- Fits a 19 x 19 mm camera into a bay between two upright plates whose inner faces are 23 mm apart. One goes on each side.
- Datum: the pivot axis, at the plate's inner face.
- Plate: 2 mm thick, 3.2 mm pivot hole, and an arc slot 2.5 mm wide at 5.5 mm radius that sets a 35° tilt range. What runs in the slot stops straight behind the pivot when the camera is level, and 35° below that when it looks up.
- The camera's M2 side screw passes through from outside, with its head on the plate. Tightening it must lock the tilt.
- The holder must turn with the camera, and stay in the plate while the camera is out.
- Vibration from propellers at 3,000 to 8,000 rpm.
- Yearly need: 6,000.

The bay is 4 mm too wide for the camera, so each side gets a 2 mm shim. TPU suits it: it grips, and it can be squeezed through a hole that is smaller than itself. At 6,000 a year a plain two-plate mould makes it.

The hub is 3.5 mm in a 3.2 mm hole, so the tilt turns stiffly by hand. It is only 1.7 mm long in a 2 mm plate. That keeps it below the screw's head, which then clamps plate, shim and camera together.

Two ledges, 19.2 mm apart and 1.5 mm high, hold the camera's top and bottom edges so that shim and camera turn as one. A 2.2 mm peg runs in the arc slot and ends the tilt. Beyond the plate it swells to a 3 mm bead, wider than the 2.5 mm slot, which keeps the shim in place without a camera. The bead is soft enough to strip out of the steel.

The model, in CadQuery:

```python
"""Camera holder. A soft shim whose hub turns stiffly in the camera plate; its peg ends the tilt in the plate's arc."""

import math
import cadquery as cq

m2_clear = 2.2
plate_t = 2
cheek_x = 12.5
pivot_d = 3.2
tilt_r = 5.5
tilt_peg = 2.2
camera_w, camera_play = 19, 0.2
holder_t, holder_r, holder_tip_r = cheek_x - plate_t / 2 - camera_w / 2, 3.5, 2
ledge_l, ledge_t, ledge_h = 5, 1.5, 1.5
hub_grip, hub_l = 0.3, plate_t - 0.3  # the hub ends inside the plate, so that the screw clamps plate, shim and camera together
peg_l, bead_r, bead_h = plate_t + 0.1, 1.5, 0.8  # a bead on the peg keeps the shim in the plate while the camera is out


def polar(r, angle, centre=(0, 0)):
    return centre[0] + r * math.cos(math.radians(angle)), centre[1] + r * math.sin(math.radians(angle))


def teardrop(a, ra, b, rb):
    """Two circles and their outer tangents."""
    heading = math.degrees(math.atan2(b[1] - a[1], b[0] - a[0]))
    spread = math.degrees(math.acos((ra - rb) / math.dist(a, b)))
    return (
        cq.Workplane("XY")
        .moveTo(*polar(ra, heading + spread, a))
        .threePointArc(polar(ra, heading + 180, a), polar(ra, heading - spread, a))
        .lineTo(*polar(rb, heading - spread, b))
        .threePointArc(polar(rb, heading, b), polar(rb, heading + spread, b))
        .close()
    )


hub_r, ledge_y = (pivot_d + hub_grip) / 2, (camera_w + camera_play + ledge_t) / 2

body = teardrop((0, 0), holder_r, (tilt_r, 0), holder_tip_r).extrude(-holder_t)
bar = cq.Workplane("XY").rect(ledge_l, 2 * ledge_y + ledge_t).extrude(-holder_t)
ledges = (
    cq.Workplane("XY")
    .workplane(offset=-holder_t)
    .pushPoints([(0, -ledge_y), (0, ledge_y)])
    .rect(ledge_l, ledge_t)
    .extrude(-ledge_h)
)
hub = cq.Workplane("XY").circle(hub_r).extrude(hub_l).faces(">Z").edges().chamfer(0.3)
peg = (
    cq.Workplane("XZ", origin=(tilt_r, 0, 0))
    .polyline([
        (0, 0),
        (tilt_peg / 2, 0),
        (tilt_peg / 2, peg_l),
        (bead_r, peg_l),
        (bead_r, peg_l + 0.3),
        (tilt_peg / 2 - 0.2, peg_l + bead_h),
        (0, peg_l + bead_h),
    ])
    .close()
    .revolve(360, (0, 0), (0, 1))
)
screw_hole = cq.Workplane("XY").circle(m2_clear / 2).extrude(2 * holder_t, both=True)

holder = body.union(bar).union(ledges).union(hub).union(peg).cut(screw_hole)

result = holder
```
